Rear half of a swimmer's body, split along its axis. It floods in glycerine, 0.3 m deep. z runs up the axis from the tail, y rearward from the split.

- Motor can: 14.7 × 12.7 mm (the 12.7 along y), z 9.8 to 42.2; its 9 mm neck ends at 48.8.
- Lead screw: 9 mm foot, z 49 to 53.6; 4 mm journal ends at z 102; a 9 mm washer thrusts noseward at z 99.3 with up to 23 N.
- Carriage: must not turn. Two prongs, 3.5 mm apart, reach y 12. Stops: underside z 64.3, top z 94.9.
- Two levers, 5.6 mm wide, 30° from the split, on 2 × 16 mm pins at radius 15, z 105.5. Rods (couplers) reach them from the carriage.
- Carriage forks: one under each lever, 5.6 mm wide, out to radius 19.7. Each holds its rod by a pin at radius 15.5, with a 5.2 mm head away from the split and a 6 mm clip toward it. With the carriage's forks at z 81, the pin is drawn back 5.7 mm by its head to let the rod in.
- Flagella: one on each lever. A tendon runs to it from the carriage, round an 8 mm sheave on the lever's pin. A rubber band pulls it back with up to 1.8 N, and is tied to the box's top edge, z 51, below the lever.
- Front half: M4 screws at z 5 and 111, 8 mm deep; 2 mm pins at x 0, z 117 and x 10.5, z 44.
- Two 1 mm leads leave at z 14.5.

Three a year.

Everything on the axis has to lie in from the split, so this is an open half shell. For three a year I print it in ABS, seam down, and solid so that it soaks up no glycerine.

The head's wall is 2.4 mm and the box's 2 mm. The can's seat has 0.2 mm of play all round. A 10 mm boss under the roof ends at z 99.3 and takes the washer. A 3 mm rail behind the rear post leaves each prong 0.25 mm, and ledges at its ends stop the carriage. Windows between the posts let the rods out.

The lever slots are 6.2 mm wide, so a 16 mm pin stands 4.9 mm in each wall. Its blind seat is drilled from the split, and the front half then shuts the pin in.

The screws enter heat-set inserts. Their holes are 5.6 mm, as an M4 insert wants: 5 mm would be 0.6 mm too tight, and the insert would press molten ABS into its thread or split the tail boss. This still leaves 1.8 mm between the tail insert's hole and the can's seat. Leads lie in 1.4 mm grooves at the seam, and 1 mm slits beside it let the box flood.

The part in CadQuery (millimetres):

```python
"""Rear half."""

import math
import cadquery as cq

BODY_L = 126
DECK_Z = 51  # top of the motor box
BOX_Z = 5  # its underside
BOX_R = 15  # round behind, square in front
BOX_EDGE = 1.5
HEAD_R, HEAD_Z = 23, 89  # the head at its widest
TIP_R = 2
NOSE = [(1, BODY_L - 0.3), (7.2, 121.7), (13.3, 115.4), (18, 109)]  # radius, height
FLANK = [(21.1, 101.5), (HEAD_R, HEAD_Z), (22.3, 82), (20.4, 76.5), (18.1, 71), (16.3, 64), (15.3, 57), (BOX_R, DECK_Z)]
WALL = 2.4
ROOF_Z = FLANK[0][1]  # ceiling of the hollow head
POST_W = 8.4  # front and rear posts
SHIELD = [(POST_W / 2, 69), (12.6, 77), (16.4, 88.5)]  # edge of the head beside a window: x, height
SHIELD_Y = 14.8  # the shields' edges are cut back to here, inside
SIDE_POST = [(3, 63), (4.2, 79), (8.5, SHIELD[-1][1])]  # edge of a side post: y, height
SLOT_W, SLOT_TOP_Z, SLOT_BACK_R = 6.2, 110.2, 15.8  # lever slots
SLOT_IN, SLOT_ROUND = 8.5, 5  # their inner end steers a tendon that is pushed up round its sheave
RELIEF_W, RELIEF_H = 10.2, 32  # hollow in the side posts' inner corners, where the forks' clips pass
EYELET_D, EYELET_SET = 2.4, 4  # the bands are tied through the box's top edge
SLIT_Z, SLIT_H, SLIT_L, SLIT_DEPTH = (26, 34), 1, 6, 4.4  # flooding slits beside the seam
BOSS_D = 10  # tail boss
BOSS_BACK = 13
HEAD_SCREW_Z = 111
TAIL_SCREW_Z = BOSS_D / 2
INSERT_D = 5.6  # hole for an M4 heat-set insert
INSERT_HOLE_L = 9.5
PIN_D = 2
PIN_TIP = 0.2
PIVOT_L, SPOT_D = 16, 2.5  # a pivot, which stands 4.9 in each wall of its slot, and the spot face of its seat
PIN_SLIP = 2.1
PIN_ROOM = 0.6  # under a pin's end
LEAD_IN = 0.3  # chamfer at the mouths of bores, pockets and forks
SEAM_PINS = [(0, 117), (10.5, 44)]  # x, height
SEAM_PIN_IN = 6  # the length that stands in the rear half
MOTOR_W = 12
MOTOR_H = 10
MOTOR_Z = 41  # the gearbox's face
MOTOR_PLAY, CAN_WALL, CAN_DEPTH = 0.15, 1.2, 30
CAN_IN = MOTOR_W + 2 * MOTOR_PLAY, MOTOR_H + 2 * MOTOR_PLAY
CAN_OUT = CAN_IN[0] + 2 * CAN_WALL, CAN_IN[1] + 2 * CAN_WALL
GLAND_D = 9
GLAND_H = 7.8
LID_T = 1.2
CAN_Z = MOTOR_Z - CAN_DEPTH - LID_T
SEAT_PLAY = 0.2  # round the can and the screw's collar
BOX_WALL, FLOOR_Z, CEILING_Z = 2, 10.8, 40.6
LEAD_WAY = 1.4
LEAD_Z = 14.5
END_PLAY = 0.2
SHAFT_L, SHAFT_Z = 53, MOTOR_Z + GLAND_H + END_PLAY
JOURNAL_BORE = 4.4
JOURNAL_L = 2.7
JOURNAL_ROOM = 0.8
THRUST_D, THRUST_Z = 10, SHAFT_Z + SHAFT_L - JOURNAL_L  # the boss under the roof that bears the washer
NUT_BELOW = 4.2
NUT_ABOVE = 5.4
FORK_R = 15.5
FORK_W = 5.6
EYE_D = 8.4
STROKE, STIFF = 21, 12.5
RAIL_W, RAIL_Y, RAIL_PLAY = 3, 9.6, 0.25  # rails behind the front and rear posts take the screw's torque
PRONG_W = 2
LEDGE_H = 3
GUIDE_W = RAIL_W + 2 * (RAIL_PLAY + PRONG_W)
ARM_SPREAD = 30  # either side of the seam
REAR_ARMS = (ARM_SPREAD, 180 - ARM_SPREAD)
PIVOT_R, PIVOT_Z = 15, 105.5
LEVER_EYE = (22, -6.5)
COUPLER_L = 29
COUPLER_T = 2.4
PEG_HEAD_D, PEG_HEAD_H, PEG_PLAY, PEG_END = 5.2, 0.8, 0.1, 0.8
CLIP_GROOVE_W = 0.65
CLIP_Z = FORK_W + PEG_PLAY
PEG_L = CLIP_Z + CLIP_GROOVE_W + PEG_END
PEG_BACK = PEG_L - (FORK_W - COUPLER_T) / 2 + PEG_PLAY  # so far a pin is drawn back to let its coupler in
LEVER_ANGLE = 3


def ahead(start, length, degrees):
    """The point that lies so far from start, in that direction."""
    return start[0] + length * math.cos(math.radians(degrees)), start[1] + length * math.sin(math.radians(degrees))


def drilled(d, depth):
    """A drilled hole with its 118 degree point, from z = 0 down."""
    return (
        cq.Workplane("XZ")
        .polyline([(0, 0), (0, -depth - 0.3 * d), (d / 2, -depth), (d / 2, 0)])
        .close()
        .revolve(360, (0, 0), (0, 1))
    )


def mouth(d):
    """The lead-in of a hole that runs from z = 0 down."""
    return cq.Solid.makeCone(
        d / 2 - LEAD_IN, d / 2 + LEAD_IN, 2 * LEAD_IN, cq.Vector(0, 0, -2 * LEAD_IN), cq.Vector(0, 0, 1)
    )


EYE_R, EYE_Z = ahead(ahead((PIVOT_R, PIVOT_Z), LEVER_EYE[0], LEVER_ANGLE), LEVER_EYE[1], LEVER_ANGLE + 90)
COUPLER_ANGLE = math.degrees(math.acos((EYE_R - FORK_R) / COUPLER_L))
CARRIAGE_Z = EYE_Z - COUPLER_L * math.sin(math.radians(COUPLER_ANGLE))
STIFF_Z = CARRIAGE_Z - STIFF


def turned(arm):
    """Turns x toward a flagellum."""
    return cq.Location((0, 0, 0), (0, 0, 1), arm)


def to_seam(arm):
    """Turns z along the hinges of a flagellum, toward the seam."""
    return cq.Location((0, 0, 0), (1, 0, 0), math.copysign(90, math.sin(math.radians(2 * arm))))


def pivot_pin_place(arm):
    """The blind end of a lever's dowel; z points along it toward the seam, from which it goes in."""
    return turned(arm) * cq.Location((PIVOT_R, 0, PIVOT_Z)) * to_seam(arm) * cq.Location((0, 0, -PIVOT_L / 2))


def eyelet_place(arm):
    """The box's top edge under a flagellum; x points outward, square to that edge."""
    return turned(arm) * cq.Location((BOX_R, 0, DECK_Z))


PIVOT_SPOT = PIVOT_L - PIN_TIP  # from the dowel's blind end to the spot face by the seam


def pivot_seat():
    """It is drilled from a spot face in the seam, at z = 0. The other half's seat meets it at an angle, and so shuts the dowel in."""
    return drilled(PIN_SLIP, PIVOT_SPOT + PIN_ROOM).union(cq.Workplane("XY").circle(SPOT_D / 2).extrude(SPOT_D))


def seam_place(x, z):
    """A point of the parting face; z of the place points out of the rear half."""
    return cq.Location((x, 0, z), (1, 0, 0), 90)


far = 2 * HEAD_R
pocket = [size + 2 * SEAT_PLAY for size in (*CAN_OUT, MOTOR_Z + CAN_WALL - CAN_Z)]
pocket_z = (MOTOR_Z + CAN_WALL + CAN_Z) / 2

side_post = (
    cq.Workplane("YZ")
    .moveTo(*SIDE_POST[0])
    .spline(SIDE_POST[1:], tangents=[(0, 1), (1, 1)], includeCurrent=True)
    .lineTo(0, SIDE_POST[-1][1])
    .lineTo(0, DECK_Z)
    .lineTo(SIDE_POST[0][0], DECK_Z)
    .close()
    .extrude(2 * far)
)
windows = (
    cq.Workplane("XZ")
    .moveTo(*SHIELD[0])
    .threePointArc(SHIELD[1], SHIELD[2])
    .lineTo(far, SHIELD[-1][1])
    .lineTo(far, DECK_Z)
    .lineTo(POST_W / 2, DECK_Z)
    .close()
    .extrude(-far)
    .union(
        cq.Workplane("XY", origin=(POST_W / 2, 0, DECK_Z))
        .box(far, SHIELD_Y, SHIELD[-1][1] - DECK_Z, centered=False)
    )
    .cut(side_post)
    .mirror("YZ", union=True)
)

foot = SHIELD[-1][1] - 4
slot = (
    cq.Workplane("XZ")
    .polyline([
        (SLOT_IN, foot), (far, foot), (far, BODY_L),
        (SLOT_BACK_R, BODY_L), (SLOT_BACK_R, SLOT_TOP_Z), (SLOT_IN, SLOT_TOP_Z),
    ])
    .close()
    .extrude(SLOT_W / 2, both=True)
    .edges("|Y").edges("<X").edges(">Z")
    .fillet(SLOT_ROUND)
    .union(
        cq.Workplane("YZ", origin=(FORK_R - EYE_D / 2, 0, STIFF_Z))
        .ellipse(RELIEF_W / 2, RELIEF_H / 2)
        .extrude(EYE_D)
    )
)

# a rail between two ledges, which are the carriage's stops
low, high = STIFF_Z - NUT_BELOW, STIFF_Z + STROKE + NUT_ABOVE
rail = (
    cq.Workplane("XY", origin=(0, RAIL_Y, low - LEDGE_H))
    .box(GUIDE_W, far, ROOF_Z, centered=(True, False, False))
    .cut(
        cq.Workplane("XZ", origin=(0, RAIL_Y, (low + high) / 2))
        .pushPoints([(side * (RAIL_W + GUIDE_W) / 2, 0) for side in (-1, 1)])
        .rect(GUIDE_W, high - low)
        .extrude(-far)
    )
)
inside = [(r - WALL, z) for r, z in FLANK]
hollow = (
    cq.Workplane("XZ")
    .moveTo(*inside[0])
    .spline(inside[1:], includeCurrent=True)
    .lineTo(0, DECK_Z)
    .lineTo(0, ROOF_Z)
    .close()
    .revolve(180, (0, 0), (0, 1))
    .cut(rail)
    .cut(cq.Workplane("XY", origin=(0, 0, THRUST_Z)).circle(THRUST_D / 2).extrude(ROOF_Z - THRUST_Z))
)

box = (
    cq.Workplane("XZ")
    .polyline([(0, BOX_Z), (BOX_R - BOX_EDGE, BOX_Z), (BOX_R, BOX_Z + BOX_EDGE), (BOX_R, DECK_Z), (0, DECK_Z)])
    .close()
    .revolve(180, (0, 0), (0, 1))
)
room = cq.Workplane("XY", origin=(0, 0, FLOOR_Z)).circle(BOX_R - BOX_WALL).extrude(CEILING_Z - FLOOR_Z)

# Head and cage: one shell of revolution, opened by windows and slots
half = (
    cq.Workplane("XZ")
    .moveTo(0, BODY_L)
    .radiusArc(NOSE[0], TIP_R)
    .spline(NOSE[1:] + FLANK, includeCurrent=True)
    .lineTo(0, DECK_Z)
    .close()
    .revolve(180, (0, 0), (0, 1))
    .cut(hollow)
    .cut(windows)
)
for arm in REAR_ARMS:
    half = half.cut(slot.rotate((0, 0, 0), (0, 0, 1), arm))
half = (
    half.union(box)
    .union(cq.Workplane("XZ", origin=(0, 0, TAIL_SCREW_Z)).circle(BOSS_D / 2).extrude(-BOSS_BACK))
    .cut(room)
)

for arm in REAR_ARMS:
    # Dimples inside the shields, into which the inner coupler pins are drawn back
    hinge = turned(arm) * cq.Location((FORK_R, 0, CARRIAGE_Z)) * to_seam(arm)
    half = half.cut(
        cq.Workplane(cq.Plane(hinge))
        .circle(PEG_HEAD_D / 2 + LEAD_IN)
        .extrude(-(FORK_W / 2 + PEG_HEAD_H + PEG_BACK + LEAD_IN))
    )
    eyelet = eyelet_place(arm) * cq.Location((-EYELET_SET / 2, 0, -EYELET_SET / 2), (0, 1, 0), -45)
    half = half.cut(
        cq.Workplane(cq.Plane(eyelet)).circle(EYELET_D / 2).extrude(EYELET_SET + 0.5, both=True)
    )

# The can's seats in floor and ceiling, the bore for its neck and the screw's collar, and the screw's journal bore
half = (
    half.cut(cq.Workplane("XY", origin=(0, 0, pocket_z)).box(*pocket))
    .cut(  # their lead-in
        cq.Workplane("ZX", origin=(0, 0, pocket_z))
        .rect(pocket[2] + 2 * LEAD_IN, pocket[0] + 2 * LEAD_IN)
        .extrude(LEAD_IN, taper=45)
    )
    .cut(cq.Workplane("XY", origin=(0, 0, MOTOR_Z)).circle(GLAND_D / 2 + SEAT_PLAY).extrude(DECK_Z - MOTOR_Z))
    .cut(cq.Workplane("XY", origin=(0, 0, THRUST_Z)).circle(JOURNAL_BORE / 2).extrude(JOURNAL_L + JOURNAL_ROOM))
)

for arm in REAR_ARMS:
    half = half.cut(pivot_seat().val().moved(pivot_pin_place(arm) * cq.Location((0, 0, PIVOT_SPOT))))

half = half.cut(  # grooves for the two leads
    cq.Workplane("XZ")
    .pushPoints([(BOX_R, LEAD_Z), (-BOX_R, LEAD_Z)])
    .rect(2 * SLIT_DEPTH, LEAD_WAY)
    .extrude(-LEAD_WAY)
).cut(  # flooding slits
    cq.Workplane("XZ")
    .pushPoints([(side * BOX_R, z) for side in (-1, 1) for z in SLIT_Z])
    .rect(2 * SLIT_DEPTH, SLIT_H)
    .extrude(-SLIT_L)
)

for z in (HEAD_SCREW_Z, TAIL_SCREW_Z):
    half = half.cut(
        cq.Workplane("XZ", origin=(0, 0, z)).circle(INSERT_D / 2).extrude(-INSERT_HOLE_L)
    ).cut(mouth(INSERT_D).moved(seam_place(0, z)))
for x, z in SEAM_PINS:
    half = half.cut(
        drilled(PIN_D, SEAM_PIN_IN + PIN_ROOM).val().moved(seam_place(x, z))
    ).cut(mouth(PIN_D).moved(seam_place(x, z)))

result = half
```
